- Running face for the rubber band that seals a robot joint's turning seam.
- Datum: end face of the joint's housing, z = 0, +z into the housing.
- Housing: aluminium, 116 mm outside, with a rebate 113.3 mm across and 2.2 mm deep, then a 110 mm bore.
- Opposite shoulder, which turns with the band: at z = −15.5.
- Band: rubber, stretched to 112.6 mm inside, 115.2 mm outside, 14.8 mm wide as moulded. It should be squeezed by about 0.5 mm between shoulder and ring.
- Turns ±360° at up to 180°/s, about 0.18 m/s at the band.
- Splashes and dust outside, a trace of grease inside.
- 12,000 a year.

Rubber running on the aluminium housing would wear both, so the seam gets a slippery face of its own. Acetal slides well without oil and moulds accurately, and 12,000 a year pay for a tool.

The section is an L. The lip is 1.2 mm thick, which leaves 14.3 mm for the 14.8 mm band: the half millimetre of squeeze asked for. It runs from 110.2 to 115.6 mm across, when centred wider than the band on both edges but inside the housing's outline.

The leg, 1.5 mm long, drops into the rebate with 0.35 mm of play all round and centres the ring to within that. Pushed fully aside, the lip stands 0.15 mm outside the housing, and on the far side the band runs on 1.15 mm of its 1.3 mm wall. The band's own pressure keeps it in. Lip and leg have the same 1.2 mm wall, so the ring cools evenly and stays flat. The gates sit on the end of the leg, where the rebate is 0.7 mm deeper than the leg, so their stubs need no trimming flush and never touch the running face.

CAD program (build123d, mm):

```python
"""Large wear ring."""

from build123d import *

UPPER_ARM_OFFSET = 137.8
NECK = 7.1
WEAR_LIP = 1.2
WEAR_DEPTH = 1.5
WEAR_WALL = 1.2


class WIDE:  # the five seams from foot to elbow
    r, peak = 57.6, 45.5


class LARGE:
    name, r, port_r, end, shoulder = "Large", 58, WIDE.r, -62.3, 60
    rim, blend = (11, 41, 62), (3, 20)  # the lid's seat at back, middle and port; blend at crotch and flank
    top, tilt, crown, edge, lid_wall, lid_play, bead = 70, 8, 500, 11, 2.3, 1.1, (2, 5.5)
    screw_r, screws, risers, lid_floor, lid_screw = 51.5, (45, 135, 225, 315), (12, 0, 0, 12), 4.4, 12
    # inside
    seam = shoulder + NECK - UPPER_ARM_OFFSET
    gear_r, gear_face, brim, gear_seat, bulkhead, wall_r = 55, -58, (-39, -36.5), -30, 4, 54
    bolt, bolts, bolt_r, bolt_length, bolt_thread = 4, 12, 51, 35, 8.2
    land_r, roller, spline_r, spline, nose = 42.5, 3.5, 32.5, (-53, -41), -69
    shaft_r, shaft_bore, bearing_r, bearing_width, bearings = 12.5, 9.5, 18.5, 7, (-62, -36)
    stator_r, stack, winding, rotor_r, rotor_bore, deck = 42.5, (-22, 3), 4, 26, 21, 6
    brake_r, star_r, pin_angle, snap = 15, 46, 180, (14.3, 1.5)  # DIN 471 30 x 1.5
    scallop_r, star_tooth, pin_d, pin_shank, pin_boss, pin_shelf, spring = 27, 6, 6, 23, 10, 2.5, (5.4, 0.35)
    washer, washer_load = (15.4, 20.6, 0.7), 520  # oiled, at a friction of 0.10, the brake holds 180 Nm on the joint
    lining, lining_r, hub_flat = 0.5, 21, 14  # a bronze lining on each side of the star wheel, driven by two flats
    track_r, track_bore, heads, tube_r, tube_bore = 24.5, 12.5, (205, 245), 8, 6.5
    track_nut, track_shim, hub_screws = 29, 35, (135, 225)
    posts, plate_r, window, pocket_floor = (75, 165, 195, 285), 54.4, (20, -10, 30), 26
    cover_r, grommet_r, bundle_r = 24, 6.5, 1.6
    sockets = {"port power": (36, 15), "shaft power": (36, 292), "port bus": (36, -12), "shaft bus": (36, 272), "motor": (36, 95),
               "motor encoder": (40, 238), "output encoder": (40, 254), "brake": (35, 162), "wrist power": (36, 331)}  # radius and angle on the drive board
    rated, peak, amps = 119, 150, 12  # the gear passes on 74 percent


def profile(*points, rounds=None):
    """A half section through (radius, height) points; rounds gives a radius for a point."""
    with BuildSketch(Plane.XZ) as section:
        with BuildLine():
            Polyline(*points, close=True)
        make_face()
        for point, radius in (rounds or {}).items():
            fillet(section.vertices().sort_by_distance((*point, 0))[0], radius)
    return section.sketch


j = LARGE

bore = j.gear_r + 0.1
with BuildPart() as ring:
    revolve(profile((bore, -WEAR_LIP), (j.r - 0.2, -WEAR_LIP), (j.r - 0.2, 0), (bore + WEAR_WALL, 0), (bore + WEAR_WALL, WEAR_DEPTH), (bore, WEAR_DEPTH)))

result = ring.part
```
